- Barrel and frame of a double-acting air cylinder, 30 mm stroke; 10 bar, proof 15. 2,000 a year.
- Datum: rear face, z = 0.
- Piston: 50 mm bore, 27 mm long, stops at z = 6. Two seals with 2 mm crowns, 7.5 and 19.5 mm from its rear. Each main exhaust must close 7 mm before the stop; an end outlet stays open.
- Rod cover: 52 mm seat from z = 64 to the front face at 79.5, under a DIN 472 52 x 2 ring, outer face at z = 75.5.
- One long side takes G1/4 fittings (studs to 9 mm) at z = 24.5 and 44.5, and 6.24 mm valve cartridges at z = 7.5 and 60, each linked to its port. Cartridge depths: O-ring 5.4 to 6.4 mm, shoulder 6.9 mm, 5 mm lip seal 10.2 to 11.8.
- Plugs: a 2.8 mm ball pressed into each end face, to close the drilling that links valve and port.
- Fixture: 50 mm square, M6 through or M8 from either end.
- Round 4 mm switches on every long side.
- Room: 72 x 80 mm.

Switch slots on every side and four long bolt holes suit an extruded section in 6063-T6, sawn, bored, honed and hard anodised. The slots leave 4.4 mm of wall to the bore.

The rear end stays closed, with 4 mm of metal behind a 2 mm deep recess. At 10 bar it sees 0.75 x 1.0 x 25² / 4² = 29 MPa, and a 2 mm radius eases its root.

A G1/4 thread needs more than the side wall, so a rib makes it 14 mm thick. The ports go 13 mm deep. Through each 1 mm floor run seven 1.2 mm holes, small enough for a 2 mm seal crown to bridge. Their outer rows lie at z = 20.5 and 48.5, where the leading seal is 7 mm from its stop.

A 2.5 mm drilling links each valve to its port through a pocket that reaches 12.5 mm deep, beyond a 9 mm stud. The cartridge holes are 6.2 mm, for a press fit, with a ledge at 6.9 mm.

The model, in CadQuery:

```python
"""Body."""

from math import radians, tan
import cadquery as cq

BORE_D = 50
STROKE = 30
REAR_WALL = 6  # rear face to the floor of the bore
PISTON_L = 27
COLLAR_L = 16.5
BODY_L = REAR_WALL + PISTON_L + STROKE + COLLAR_L
EDGE = 0.4  # chamfer on mouths and rims
ROOT_R = 0.5  # root of turned shoulders
FLOOR_R = 2  # root of the rear wall, which bends under the cushion's pressure
LEAD_ANGLE = 30  # a side, on the lead-ins for the valves' seals
BODY_W = 64
SIDE_W = 59.5
BOLT_PITCH = 50
LOBE_R = (BODY_W - BOLT_PITCH) / 2
SIDE_FLAT = 39  # width of a side face between its 45 degree ramps
RIB_W = 19
RIB_H = 7
RIB_SLOPE = 5
RIB_FACE = BODY_W / 2 + RIB_H
SWITCH_D = 4.3
SWITCH_MOUTH = 3.1
SWITCH_PITCH = 31
SWITCH_SUNK = 2.3
SECTION_R = 0.4
BOLT_D = 6.6
BOLT_SINK_D = 11
BOLT_SINK_DEPTH = 8
MOUNT_THREAD = 8
MOUNT_DRILL_D = 6.8
MOUNT_THREAD_L = 14
MOUNT_DRILL_L = 17
SEAT_D = 52
SEAT_DEPTH = 15.5
BORE_LEAD = (0.65, 2.4)  # 15 degrees, across and along; it opens wider than the free piston seals
SEAT_LEAD = (0.5, 1.4)  # 20 degrees
RING_GROOVE_D = 55
RING_GROOVE_W = 2.15
RING_SUNK = 4
RING_GROOVE_END = RING_SUNK + RING_GROOVE_W
RECESS_D = 52
RECESS_DEPTH = 2
PORT_THREAD = 13.157
PORT_PITCH = 1.337
PORT_DRILL_D = 11.8
PORT_DEPTH = 13
PORT_TAP_L = PORT_DEPTH - 1.5 * PORT_PITCH  # to the tap's tip
PORT_SINK_D = 13.5
PORT_Z = (BODY_L - 35, 24.5)  # front, rear
OUTBOARD = (1, -1)  # the way along z from each port to its valve
POCKET_D = 10
POCKET_OFFSET = 3.7
POCKET_W = 4
POCKET_DEPTH = 12.5
CUSHION = 7
SEAL_PITCH = 12
MID_STROKE_Z = REAR_WALL + (PISTON_L + STROKE) / 2
OPENING_SPAN = STROKE + SEAL_PITCH - 2 * CUSHION
OPENING_Z = (MID_STROKE_Z + OPENING_SPAN / 2, MID_STROKE_Z - OPENING_SPAN / 2)
OPENING_D = 1.2  # so small that the crown of a piston seal bridges it
OPENING_PITCH = 2
OPENING_ROWS = (4, 3)  # holes in the outer and the inner row
OPENING_ROW_GAP = 1.8
OUTLET_D = 2  # from the end of the bore to the valve chamber
BYPASS_D = 2.5  # from the valve chamber to the port
BYPASS_Y = -30.5
BYPASS_DEPTH = (BODY_L - PORT_Z[0] - 5.5, PORT_Z[1] - 5.5)
BALL_D = 2.8
BALL_SEAT_D = BALL_D - 0.05  # press fit
BALL_SEAT_DEPTH = 2.2
BALL_SPOT_D = 3.8
BALL_SPOT_DEPTH = 0.1
VALVE_Z = (BODY_L - 19.5, 7.5)  # front, rear
VALVE_D = 6.2
VALVE_MOUTH_D = 6.6  # wider than the cartridge's O-ring, which meets no other edge
VALVE_STEP = 6.9  # the ledge that the cartridge is pressed against
CHAMBER_D = 5.5  # wider than the free lip of the cartridge's lip seal, which passes ledge and bypass without touching
CHAMBER_L = 9.8  # ends below the bypass
CHECK_SEAT_D = 5
CHECK_SEAT_DEPTH = 12.5
VALVE_DRILL_D = 4.8
VALVE_DEPTH = 13
BOLTS = [(sx * BOLT_PITCH / 2, sy * BOLT_PITCH / 2) for sx, sy in ((1, 1), (-1, 1), (-1, -1), (1, -1))]
OPENINGS = [((k - (count - 1) / 2) * OPENING_PITCH, z - way * row * OPENING_ROW_GAP) for z, way in zip(OPENING_Z, OUTBOARD) for row, count in enumerate(OPENING_ROWS) for k in range(count)]
REAR_FACE = cq.Plane(origin=(0, 0, 0), xDir=(1, 0, 0), normal=(0, 0, -1))
ROD_FACE = cq.Plane(origin=(0, 0, BODY_L), xDir=(1, 0, 0), normal=(0, 0, 1))
RIB_PLANE = cq.Plane(origin=(0, -RIB_FACE, 0), xDir=(1, 0, 0), normal=(0, -1, 0))


def lead_length(small_d, large_d):
    """Length of a lead-in between two diameters."""
    return (large_d - small_d) / 2 / tan(radians(LEAD_ANGLE))


def turned(*points):
    """A round piece about the z axis, from (diameter, height) corners."""
    return cq.Workplane("XZ").polyline([(d / 2, z) for d, z in points]).close().revolve(360, (0, 0, 0), (0, 1, 0))


def placed(tool, plane, points):
    """Copies of a round piece at points of a plane, with its z axis along the normal."""
    return cq.Workplane(plane).pushPoints(points).eachpoint(lambda loc: tool.val().moved(loc), True)


def extruded_body():
    """The extrusion: four lobes with their bolt holes, the port rib and eight switch grooves."""
    ramp = (BODY_W - SIDE_W) / 2
    rib_root = RIB_W / 2 + (RIB_FACE - SIDE_W / 2) * tan(radians(RIB_SLOPE))
    side = (
        cq.Workplane()
        .polyline([(SIDE_W / 2, SIDE_FLAT / 2), (SIDE_W / 2, -SIDE_FLAT / 2), (BODY_W / 2, -SIDE_FLAT / 2 - ramp), (BODY_W / 2, SIDE_FLAT / 2 + ramp)])
        .close()
        .extrude(BODY_L)
    )
    rib = (
        cq.Workplane()
        .polyline([(-RIB_W / 2, -RIB_FACE), (RIB_W / 2, -RIB_FACE), (rib_root, -SIDE_W / 2), (-rib_root, -SIDE_W / 2)])
        .close()
        .extrude(BODY_L)
    )
    switch_x = SIDE_W / 2 - SWITCH_SUNK
    switch_grooves = (
        cq.Workplane()
        .pushPoints([(switch_x, y) for y in (-SWITCH_PITCH / 2, SWITCH_PITCH / 2)])
        .circle(SWITCH_D / 2)
        .extrude(BODY_L)
        .pushPoints([(switch_x + SWITCH_D / 2, y) for y in (-SWITCH_PITCH / 2, SWITCH_PITCH / 2)])
        .rect(SWITCH_D, SWITCH_MOUTH)
        .extrude(BODY_L)
    )

    section = cq.Workplane().rect(BODY_W, BODY_W).extrude(BODY_L).edges("|Z").fillet(LOBE_R)
    for angle in (0, 90, 180, 270):
        section = section.cut(side.rotate((0, 0, 0), (0, 0, 1), angle))
    section = (
        section.union(rib)
        .edges("|Z")
        .filter(lambda e: min(abs(e.Center().x), abs(e.Center().y)) < BOLT_PITCH / 2 - 1)
        .fillet(SECTION_R)
    )
    for angle in (0, 90, 180, 270):
        section = section.cut(switch_grooves.rotate((0, 0, 0), (0, 0, 1), angle))
    return section.cut(cq.Workplane().pushPoints(BOLTS).circle(BOLT_D / 2).extrude(BODY_L))


seat_z = BODY_L - SEAT_DEPTH
ring_z = BODY_L - RING_GROOVE_END
body = extruded_body()

# bore, collar seat, ring groove and rear recess
bore = turned(
    (0, REAR_WALL),
    (BORE_D, REAR_WALL),
    (BORE_D, seat_z - BORE_LEAD[1]),
    (BORE_D + 2 * BORE_LEAD[0], seat_z),
    (SEAT_D, seat_z),
    (SEAT_D, ring_z - SEAT_LEAD[1]),
    (SEAT_D + 2 * SEAT_LEAD[0], ring_z),
    (RING_GROOVE_D, ring_z),
    (RING_GROOVE_D, ring_z + RING_GROOVE_W),
    (SEAT_D, ring_z + RING_GROOVE_W),
    (SEAT_D, BODY_L - SEAT_LEAD[1]),
    (SEAT_D + 2 * SEAT_LEAD[0], BODY_L),
    (0, BODY_L),
).faces("<Z").edges().fillet(FLOOR_R)
recess = turned(
    (0, 0),
    (RECESS_D + 2 * EDGE, 0),
    (RECESS_D, EDGE),
    (RECESS_D, RECESS_DEPTH),
    (0, RECESS_DEPTH),
).faces(">Z").edges().fillet(ROOT_R)
body = body.cut(bore).cut(recess)

# both end faces: mounting holes, and the bypass with the seat of its ball
mount = turned(
    (0, 0),
    (BOLT_SINK_D + 2 * EDGE, 0),
    (BOLT_SINK_D, -EDGE),
    (BOLT_SINK_D, -BOLT_SINK_DEPTH),
    (MOUNT_THREAD, -BOLT_SINK_DEPTH),
    (MOUNT_THREAD, -BOLT_SINK_DEPTH - MOUNT_THREAD_L),
    (MOUNT_DRILL_D, -BOLT_SINK_DEPTH - MOUNT_THREAD_L),
    (MOUNT_DRILL_D, -BOLT_SINK_DEPTH - MOUNT_DRILL_L),
    (0, -BOLT_SINK_DEPTH - MOUNT_DRILL_L),
)
for face, side, depth in ((ROD_FACE, 1, BYPASS_DEPTH[0]), (REAR_FACE, -1, BYPASS_DEPTH[1])):
    bypass = turned(
        (0, 0),
        (BALL_SPOT_D, 0),
        (BALL_SPOT_D, -BALL_SPOT_DEPTH),
        (BALL_SEAT_D, -BALL_SPOT_DEPTH),
        (BALL_SEAT_D, -BALL_SEAT_DEPTH),
        (BYPASS_D, -BALL_SEAT_DEPTH),
        (BYPASS_D, -depth),
        (0, -depth),
    )
    body = body.cut(placed(mount, face, BOLTS)).cut(placed(bypass, face, [(0, side * BYPASS_Y)]))

# the rib: ports with their main openings, valve chambers with their end outlets
into_bore = RIB_FACE - BORE_D / 2 + 1
port = turned(
    (0, 0),
    (PORT_SINK_D, 0),
    (PORT_THREAD, -(PORT_SINK_D - PORT_THREAD) / 2),
    (PORT_THREAD, -PORT_TAP_L),
    (PORT_DRILL_D, -PORT_TAP_L),
    (PORT_DRILL_D, -PORT_DEPTH),
    (0, -PORT_DEPTH),
)
pockets = (
    cq.Workplane("XZ", origin=(0, POCKET_DEPTH - RIB_FACE, 0))
    .pushPoints([(0, z + way * POCKET_OFFSET) for z, way in zip(PORT_Z, OUTBOARD)])
    .circle(POCKET_D / 2)
    .extrude(POCKET_W)
)
openings = cq.Workplane(RIB_PLANE).pushPoints(OPENINGS).circle(OPENING_D / 2).extrude(-into_bore)
valve = turned(
    (0, 0),
    (VALVE_MOUTH_D, 0),
    (VALVE_D, -lead_length(VALVE_D, VALVE_MOUTH_D)),
    (VALVE_D, -VALVE_STEP),
    (CHAMBER_D, -VALVE_STEP),
    (CHAMBER_D, -CHAMBER_L),
    (CHECK_SEAT_D, -CHAMBER_L - lead_length(CHECK_SEAT_D, CHAMBER_D)),
    (CHECK_SEAT_D, -CHECK_SEAT_DEPTH),
    (VALVE_DRILL_D, -CHECK_SEAT_DEPTH),
    (VALVE_DRILL_D, -VALVE_DEPTH),
    (OUTLET_D, -VALVE_DEPTH),
    (OUTLET_D, -into_bore),
    (0, -into_bore),
)
body = (
    body.cut(placed(port, RIB_PLANE, [(0, z) for z in PORT_Z]))
    .cut(pockets)
    .cut(openings)
    .cut(placed(valve, RIB_PLANE, [(0, z) for z in VALVE_Z]))
)

result = body
```
